The skirt hides a waitress robot's base, and yields when it touches someone. Heights are from the floor, front is -y, mm.

1. It hangs on four rubber mounts with M6 studs at (±62, ±62), their tops at 981. It is lowered over a frame that reaches 73 from the axis.
2. Its neck ends inside a waist band, 240 across inside at 970 high, and must not touch it while tilting 2.6°.
3. The hem hangs 30 above the floor. The chassis inside is 720 square with corners of radius 110, and has horns ahead and behind that reach y ±412, out to x ±115. The hem moves 40 to any side.
4. A 3.5 kg steel ring is carried by blocks inside the hem, 84 wide and 50 high, one in the middle of each side.
5. No more than 1,100 across anywhere, so that it can turn in an aisle.
6. Radars look out through it at 110, 256 and 860 high. No windows.
7. At the back a lid of 318 x 378, corner radius 39, leans 14°, centred 340 high at y 435.
8. 120 a year; no glass-fibre lay-up.

A hollow bell nearly a metre wide, in one piece, at 120 a year: that is work for rotomoulding. PA6 with an even 4 mm wall lets radar through and needs no windows. The floor of the moulding is routed off to make the hem, then neck, rear opening and mount holes are cut.

In plan the hem is a rounded square, 955 across the sides and 1,033 across the corners. The chassis corners reach 464 from the axis and need 40 more, so 504. A circle 955 across would end at 477.

The top stays closed as a flange, 4 mm thick, that lies on the mounts and sets the skirt's height. A 152 mm opening in it passes the frame with 3 mm to spare all round. The studs get 6.6 holes.

The opening at the back is 320 x 380 with corners of 40, 1 mm larger than the lid all round.

The model, in CadQuery:

```python
"""Skirt. Its origin lies on the axis at the hem, 30 above the floor."""

import math
import cadquery as cq

SIDES = (1, -1)  # left, right
CLEAR = {3: 3.4, 4: 4.5, 5: 5.5, 6: 6.6, 8: 9}


def square(x, y):
    return [(sx * x, sy * y) for sy in (-1, 1) for sx in SIDES]


WALL = 4
SKIRT_H, SKIRT_WALL = 955, WALL
SKIRT = [(-30, 479, 479, 479, 2.6), (140, 467, 467, 467, 2.6), (290, 440, 440, 440, 2.6), (440, 390, 390, 390, 2.6), (590, 320, 320, 320, 2.55),
         (740, 241, 241, 241, 2.5), (850, 175, 175, 175, 2.4), (940, 112, 112, 112, 2.3), (970, 91, 91, 91, 2.3)]
HATCH_TILT = 14
HATCH_W = 320
HATCH_H = 380
HATCH_R = 40
HATCH = cq.Plane((0, 435, 310), (-1, 0, 0), (0, math.cos(math.radians(HATCH_TILT)), math.sin(math.radians(HATCH_TILT))))
MOUNTS = square(62, 62)
SKIRT_WAY = 152


def blend(rows, count):
    """Rows at even steps, on curves that pass through the given ones and never overshoot them."""
    steps = [math.hypot(b[0] - a[0], max(abs(v - u) for u, v in zip(a[1:-1], b[1:-1]))) for a, b in zip(rows, rows[1:])]
    rates = [[(v - u) / h for u, v in zip(a, b)] for a, b, h in zip(rows, rows[1:], steps)]
    slopes = [rates[0], *([2 * p * q / (p + q) if p * q > 0 else 0 for p, q in zip(a, b)] for a, b in zip(rates, rates[1:])), rates[-1]]
    out = []
    for i in range(count):
        s, k = i * sum(steps) / (count - 1), 0
        while k < len(steps) - 1 and s > steps[k]:
            s, k = s - steps[k], k + 1
        t, h = s / steps[k], steps[k]
        out.append([(1 + 2 * t) * (1 - t) ** 2 * a + t * (1 - t) ** 2 * h * p + t * t * (3 - 2 * t) * b + t * t * (t - 1) * h * q
                    for a, b, p, q in zip(rows[k], rows[k + 1], slopes[k], slopes[k + 1])])
    return out


def radius(row, angle):
    """How far a row's outline lies from the axis, at an angle in radians from +x."""
    _, half, front, back, n = row
    return (abs(math.cos(angle) / half) ** n + abs(math.sin(angle) / (back if math.sin(angle) > 0 else front)) ** n) ** (-1 / n)


def skin(rows, wall=0.0, count=24, spokes=32):
    """The smooth solid through the rows; with a wall, the room inside it."""
    rows = blend(rows, count)
    angles = [math.pi / 2 + 2 * math.pi * j / spokes for j in range(spokes)]
    wires = []
    for i, row in enumerate(rows):
        below, above = rows[max(i - 1, 0)], rows[min(i + 1, count - 1)]
        slopes = [(radius(above, a) - radius(below, a)) / (above[0] - below[0]) for a in angles]
        mean = sum(slopes) / spokes
        rise = wall * mean / math.hypot(1, mean)
        points = []
        for a, slope in zip(angles, slopes):
            r = radius(row, a)
            swing = (radius(row, a + 0.01) - radius(row, a - 0.01)) / (0.02 * r)
            r += slope * rise - wall * math.hypot(1, slope, swing)
            points.append(cq.Vector(r * math.cos(a), r * math.sin(a), row[0] + rise))
        edge = cq.Edge.makeSpline(points, periodic=True, parameters=list(range(spokes + 1)))
        wires.append(cq.Wire.assembleEdges([edge]))
    return cq.Solid.makeLoft(wires)


def skirt_body(wall=0.0):
    below = cq.Workplane("XY", origin=(0, 0, SKIRT_H - wall)).rect(1000, 1000).extrude(-1000)
    return cq.Workplane(obj=skin(SKIRT, wall)).intersect(below)


skirt = (
    skirt_body()
    .cut(skirt_body(SKIRT_WALL))
    .intersect(cq.Workplane("XY").rect(1000, 1000).extrude(1000))
)

# the flange passes over the frame, and lies on the mounts
holes = (
    cq.Workplane("XY", origin=(0, 0, SKIRT_H + 1))
    .circle(SKIRT_WAY / 2)
    .pushPoints(MOUNTS)
    .circle(CLEAR[6] / 2)
    .extrude(-SKIRT_WALL - 2)
)

# hatch opening
hatch = (
    cq.Workplane(HATCH)
    .placeSketch(cq.Sketch().rect(HATCH_W, HATCH_H).vertices().fillet(HATCH_R))
    .extrude(60, both=True)
)

result = skirt.cut(holes).cut(hatch)
```
